Under the flat lower plate of a camera drone, a 40 mm opening at the centre leads to a warm power board; we need a removable cover that guards it and lets air through, 3,000 a year, for dry weather and strong sun. Taking the plate's underside and the opening's centre as datum, three M3 nuts sit in the plate on a 52 mm radius at -60°, 60° and 180°. A moving gimbal drive has its top 15.5 mm below the plate, and from its middle a 1.1 mm lead rises to 11 mm below the plate within 8 mm of the centre, then runs off sideways with its upper side 13.1 mm below the plate.

The space under the plate sets the depth. At 12 mm the cover stays 3.5 mm above the gimbal drive and about 1 mm above the lead where that runs sideways. Where the lead rises higher, a 24 mm hole in the middle gives it room.

ASA stands up to sunlight, and at this volume one injection mould makes the whole shape. The cover is a shallow hexagon, 128 mm across its unrounded corners, with 1.6 mm walls that lean 12° and so leave the mould easily. Turned this way, three corners fall on the screws. Each screw stands in a 7 mm well with a 2 mm floor, so a short M3 screw reaches the nut and its head stays inside the cover. Ten slots, 2.5 x 20 mm, let the air through.

The part in CadQuery (millimetres):

```python
"""Bottom cover. Hangs under the lower plate from z = 0."""

import math
import cadquery as cq

M3_CLEAR = 3.4
BELLY_COVER_R, BELLY_COVER_H, BELLY_SCREW_R, BELLY_SCREW_ANGLES = 64, 12, 52, (-60, 60, 180)
COVER_FLOOR = 2
WELL_D = 7


def polar(r, angle, at=(0, 0)):
    return at[0] + r * math.cos(math.radians(angle)), at[1] + r * math.sin(math.radians(angle))


def hexagon(across_corners, r):
    """A hexagon with a corner on +x, its corners rounded by r."""
    return cq.Workplane("XY").polygon(6, across_corners - 2 * r / math.cos(math.radians(30))).offset2D(r)


def level(z):
    return cq.Workplane("XY", origin=(0, 0, z))


BELLY_SCREWS = [polar(BELLY_SCREW_R, angle) for angle in BELLY_SCREW_ANGLES]

wall = 1.6

cover = (
    hexagon(2 * BELLY_COVER_R, 10)
    .extrude(-BELLY_COVER_H, taper=12)
    .faces("<Z").edges().fillet(wall + 0.8)
)
cavity = (
    hexagon(2 * (BELLY_COVER_R - wall / math.cos(math.radians(30))), 10 - wall)
    .extrude(wall - BELLY_COVER_H, taper=12)
    .faces("<Z").edges().fillet(0.8)
)
posts = level(wall / 2 - BELLY_COVER_H).pushPoints(BELLY_SCREWS).circle(10 / 2).extrude(BELLY_COVER_H - wall / 2, taper=1)
wells = level(-BELLY_COVER_H).pushPoints(BELLY_SCREWS).circle(WELL_D / 2).extrude(BELLY_COVER_H - COVER_FLOOR, taper=1)
screw_holes = level(-COVER_FLOOR).pushPoints(BELLY_SCREWS).circle(M3_CLEAR / 2).extrude(COVER_FLOOR)
opening = level(-BELLY_COVER_H).circle(24 / 2).extrude(wall, taper=3)
slots = (
    level(-BELLY_COVER_H)
    .rarray(6, 64, 5, 2)
    .rect(2.5 - 2 * 1, 20 - 2 * 1)
    .offset2D(1)
    .extrude(wall, taper=3)
)

result = cover.cut(cavity).union(posts).cut(wells).cut(screw_holes).cut(opening).cut(slots)
```
